Two coaxial knobs hang under the right side of a microscope stage. The upper one, 24 mm across, moves the stage fore and aft. Design the lower one, which moves the slide sideways in about two turns.

It drives a plain round 4 mm steel shaft. Heights are from the shaft's lower end:

- A fixed disc above the knob has an 8 mm boss that ends at 13.4 mm. Around the boss, the disc's face is at 13.9 mm.
- A wave washer, 8.2 × 14 mm, lies around the boss and presses on the knob with about 25 N when it is 0.6 mm high. This gives the control its drag, estimated at 35 N mm.
- The upper knob begins at 18 mm. Below the shaft there is more than 30 mm of free space.

The knob goes on last, from below, and must come off for service. Students may push it sideways with 20 N at its rim. It is wiped with 70% ethanol. Yearly quantity: 2,000.

A user works this knob by feel beneath a 24 mm one, so I make it 20 mm across and 15.3 mm high. The drag of 35 N mm then takes 35 / 10 = 3.5 N at the rim.

It is turned from 6061-T6 bar and anodised against ethanol. Both ends are flat with 0.5 mm chamfers. The top face stands at 13.3 mm. That sets the washer to its 0.6 mm height, leaves 0.1 mm to the disc's boss, and carries the washer's full 14 mm.

The 4.05 mm bore slides onto the shaft from below and runs right through. The shaft's end lies 2 mm inside, away from the fingers.

One M3 set screw clamps the shaft, 8 mm above the knob's lower end. There are 8 mm of metal beside the bore, so a 6 mm screw sinks 2 mm below the surface. Pushed at the rim, the knob passes on 20 × 10 = 200 N mm, or 100 N at the shaft's surface. Whether the screw slips is to be tested.

The part in FreeCAD (millimetres):

```python
"""Carriage knob. The shaft's lower end, from which heights are given, is at z = 88."""

import FreeCAD as App
import Part
from FreeCAD import Vector

X = Vector(1, 0, 0)
Z = Vector(0, 0, 1)

X_SHAFT_D = 4
z, top = 86, 101.3
edge = 0.5

# Square corners are broken.
outside = Part.makeCylinder(20 / 2, top - z, Vector(0, 0, z), Z)
bore = Part.makeCylinder((X_SHAFT_D + 0.05) / 2, top - z + 2, Vector(0, 0, z - 1), Z)
blank = outside.cut(bore)
blank = blank.makeChamfer(edge, [e for e in blank.Edges if isinstance(e.Curve, Part.Circle)])

# M3 from the side, open into the shaft bore
m, depth = 3, 9
hole = Part.makeCylinder(m / 2, depth + 0.5, Vector(10 + 0.5, 0, 94), -X)

result = blank.cut(hole)
Part.show(result)
```
